To keep a welding carriage at a set distance from an upright web, a roller is held out in front of it on each side. This part is the arm between carriage and roller.

Datum: the nearer of two M6 clamping screws. The second is 44 mm further toward the web at the same height. The arm must slide on them, 10 mm out and 90 mm back, and clamp anywhere.

The roller's block bolts to the arm's inner face with two M4 screws, 222 and 238 mm out and 32.5 mm up. The roller pushes straight back with 100 N, 19 mm inboard of the arm's middle plane. It touches the web 248 mm out, and the arm must not.

The arm is the machine's outermost plate, so its thickness is length that the torch can't weld at an end wall. The arc burns close by. 400 a year, for left and right.

A flat plate does the whole job and fits either side, so left and right share one part number. S355 of 6 mm is laser-cut to shape; aluminium of equal stiffness would be thicker and cost weld length at the wall.

The slot is 6.4 mm wide and 150 mm long. That gives exactly the 100 mm of slide over two screws 44 mm apart.

From a straight bar 25 mm high the arm climbs to a tip 29 mm high, which surrounds the block's two screws. It ends 245 mm out, 3 mm short of the web.

The inboard roller bends the plate sideways: 100 x 19 = 1,900 N mm. Beside the slot 18.6 mm of height remain, so the section modulus is 18.6 x 36 / 6 = 112 mm³ and the stress 17 MPa. Zinc plating keeps rust off.

The part in OpenSCAD (millimetres):

```openscad
// Guide arm. Y runs toward the web and Z up; the nearer clamping screw is at y = 8, z = 59.5, and x = 0 is the arm's middle plane.

$fn = 96;

CLEARANCE = [[3, 3.4], [4, 4.5], [5, 5.5], [6, 6.6]];
CHASSIS_TOP = 69;
DECK_T = 3;
DECK_TOP = CHASSIS_TOP + DECK_T;
ARM_T = 6;
ARM_H = 25;
ARM_Z = DECK_TOP - ARM_H / 2;
ARM_START = -9;
ARM_END = 253;
ARM_TIP_Z = [81, 110];
ARM_RISE_TOP = [168, 193];
ARM_RISE_UNDER = [165, 232];
ARM_SCREW_Y = [8, 52];
ARM_RANGE = [-90, 10];
ROLLER_BLOCK = [26, 28, 20];
ROLLER_BLOCK_TOP = 102;
ROLLER_BLOCK_Y = 238;
ROLLER_BLOCK_SCREWS = [for (a = [-8, 8]) [ROLLER_BLOCK_Y + a, ROLLER_BLOCK_TOP - ROLLER_BLOCK[2] / 2]];

// The arc of radius r that rounds corner p between its neighbours a and b.
function corner_arc(a, p, b, r) =
    let (
        d = (p - a) / norm(p - a),
        e = b - p,
        turn = atan2(d[0] * e[1] - d[1] * e[0], d * e),
        side = sign(turn),
        centre = p - r * tan(abs(turn) / 2) * d + side * r * [-d[1], d[0]],
        start = atan2(d[1], d[0]) - 90 * side,
        steps = ceil($fn * abs(turn) / 360)
    )
    [for (i = [0 : steps]) centre + r * [cos(start + turn * i / steps), sin(start + turn * i / steps)]];

// A face through corners [u, v, radius].
module rounded(corners) {
    n = len(corners);
    xy = [for (c = corners) [c[0], c[1]]];
    polygon([
        for (i = [0 : n - 1])
            each corner_arc(xy[(i + n - 1) % n], xy[i], xy[(i + 1) % n], corners[i][2])
    ]);
}

module slot(length, width) {
    hull()
        for (x = [-1, 1] * (length - width) / 2)
            translate([x, 0]) circle(d = width);
}

low = ARM_Z - ARM_H / 2;
high = ARM_Z + ARM_H / 2;
first = ARM_SCREW_Y[0] - ARM_RANGE[1];
last = ARM_SCREW_Y[1] - ARM_RANGE[0];

module arm() {
    rotate([90, 0, 90])
        linear_extrude(height = ARM_T, center = true)
            difference() {
                rounded([
                    [ARM_START, low, 2],
                    [ARM_RISE_UNDER[0], low, 20],
                    [ARM_RISE_UNDER[1], ARM_TIP_Z[0], 15],
                    [ARM_END, ARM_TIP_Z[0], 4],
                    [ARM_END, ARM_TIP_Z[1], 4],
                    [ARM_RISE_TOP[1], ARM_TIP_Z[1], 5],
                    [ARM_RISE_TOP[0], high, 10],
                    [ARM_START, high, 2]
                ]);
                translate([(first + last) / 2, ARM_Z])
                    slot(last - first + 6, 6.4);
                for (p = ROLLER_BLOCK_SCREWS)
                    translate(p) circle(d = lookup(4, CLEARANCE));
            }
}

arm();
```
